The driver starts a small engine by pulling a cord with two or three fingers, often in gloves. Design the grip at the cord's end.

- The cord is 1.5 mm braided polyester. It arrives through a soft guide tube, 5 mm outside and 2.5 mm bore, and is secured by a knot that must not rub the hand.
- The tube must stay fixed to the grip and in line with the cord. Between pulls, its far end parks in the engine and holds the grip up.
- Pull: up to 150 N, in jerks.
- The grip is let go and snaps back; it may strike the engine.
- Fuel, oil, sun and dirt.
- 20,000 a year.

A T-shaped grip lets the fingers pull evenly on both sides of the cord. It is moulded in PA6, which takes knocks and fuel.

The bar is 51 mm long and 9.4 mm thick with round ends. Two slots, 4.8 mm wide, core it from below. They leave up to 2.5 mm of wall at the sides and 2.4 mm above, so the bar cools without deep sink marks.

The stem reaches 28 mm below the bar's middle. Its 4.6 mm bore grips the 5 mm tube over about 5 mm, after a short lead-in.

Above the tube the passage narrows to 2 mm and opens into a 10 × 5.4 mm pocket, where the knot lies below the surface. A knot filling the pocket's width bears on about 13 mm², so 150 N presses with 11 MPa.

The part in CadQuery (millimetres):

```python
"""Handle. The grip lies along x, the stem hangs below it."""

import math

import cadquery as cq

cord_d = 1.5
tube_d = 5
tube_ends = (18, 58)
stem_at = 52
grip_at = 80
grip_d = 9.4
grip_length = 51

r, stem, half = grip_d / 2, stem_at - grip_at, grip_length / 2
tube_top = tube_ends[1] - grip_at
k = r * math.sqrt(0.5)

grip = (
    cq.Workplane("XY")
    .moveTo(-half, 0)
    .threePointArc((r - half - k, k), (r - half, r))
    .lineTo(half - r, r)
    .threePointArc((half - r + k, k), (half, 0))
    .close()
    .revolve(360, (0, 0, 0), (1, 0, 0))
)

stem_body = (
    cq.Workplane("XZ")
    .polyline([(0, stem), (7.4 / 2, stem), (8 / 2, stem + 0.3), ((grip_d - 0.3) / 2, 0), (0, 0)])
    .close()
    .revolve(360, (0, 0, 0), (0, 1, 0))
)

# pocket for the cord's knot
pocket = (
    cq.Workplane("XY", origin=(0, 0, r))
    .placeSketch(cq.Sketch().rect(10, 5.4).vertices().fillet(1))
    .extrude(-r, taper=5)
)

# the grip is cored from below
cores = (
    cq.Workplane("XY", origin=(0, 0, -r))
    .rarray(half + 2.5, 1, 2, 1)
    .slot2D(half - 9, 4.8)
    .extrude(grip_d - 2.4, taper=2)
)

bore = (
    cq.Workplane("XZ")
    .polyline(
        [
            (0, stem),
            ((tube_d + 0.2) / 2, stem),
            ((tube_d - 0.4) / 2, stem + 0.6),
            ((tube_d - 0.4) / 2, tube_top),
            (2.8 / 2, tube_top),
            ((cord_d + 0.5) / 2, 0),
            (0, 0),
        ]
    )
    .close()
    .revolve(360, (0, 0, 0), (0, 1, 0))
)

result = grip.union(stem_body).cut(pocket).cut(cores).cut(bore)
```
